A small drawer over the user's knees mustn't come out at a 50 N pull, yet must lift out when its front is raised by up to 5.5°, and must slide back in the same way; one catch under each of 2,000 drawers a year does this. It fits from below into a slot of 14.25 × 3.25 mm in the 3 mm drawer floor, whose middle, at the floor's underside, is the datum. The case base lies 3.5 mm below the datum, is 3 mm thick and has a slot 6 mm wide, closed at the front by a sill that stands 12 mm ahead of the datum at full opening; the drawer then droops and lifts the catch by 0.4 mm, and when raised it turns about its lower rear corner, 25 mm behind the datum.

A fixed keel does all three jobs with no moving part. Its square front end is 12 mm ahead of the tab's middle, so it meets the sill at full opening.

It reaches 6 mm down, which is 2.5 mm into the base and still 0.5 mm short of its underside. Drooping leaves 2.1 mm of catch, and 50 N then bears at 50 / (3 × 2.1) ≈ 8 MPa. The front end is 37 mm from the turning point, so it clears the sill at 2.5/37, about 4°, inside the 5.5° allowed.

Behind a 3 mm flat tip the lower edge ramps up to the rear end, which passes 1.5 mm above the base and lets the keel ride in. The 14 mm tab is glued and ends flush in the floor. The keel is laser-cut from 3 mm MDF; in a 6 mm slot it has 1.5 mm free on each side.

CAD program (OpenSCAD, mm):

```openscad
// Drawer stop, drawn lying on its side: -X points to the drawer's front and +Y up.
//
// The origin is level with the datum, but on one face of the board, T / 2 to the side of it.

$fn = 96;

T = 3;
LIP = 3;                 // a wall runs on this far past the panel that it holds
RELIEF = 0.5;            // front and back clear the base, so that only the sides run on it
STOP_L = 24;             // a stop under the floor meets the sill; raising the drawer's front lifts it over
STOP_TAB = 14;
CATCH = 2.5;             // its depth in the base's slot
STOP_TIP = 3;            // its flat tip
STOP_TAIL = 2;           // its height where the lead-in starts
UNDER_FLOOR = RELIEF + LIP;

end = STOP_L / 2;
tip = -UNDER_FLOOR - CATCH;

module stop() {
    linear_extrude(T)
        polygon([
            [-end, 0], [-end, tip], [STOP_TIP - end, tip], [end, -STOP_TAIL], [end, 0],
            [STOP_TAB / 2, 0], [STOP_TAB / 2, T], [-STOP_TAB / 2, T], [-STOP_TAB / 2, 0],
        ]);
}

stop();
```
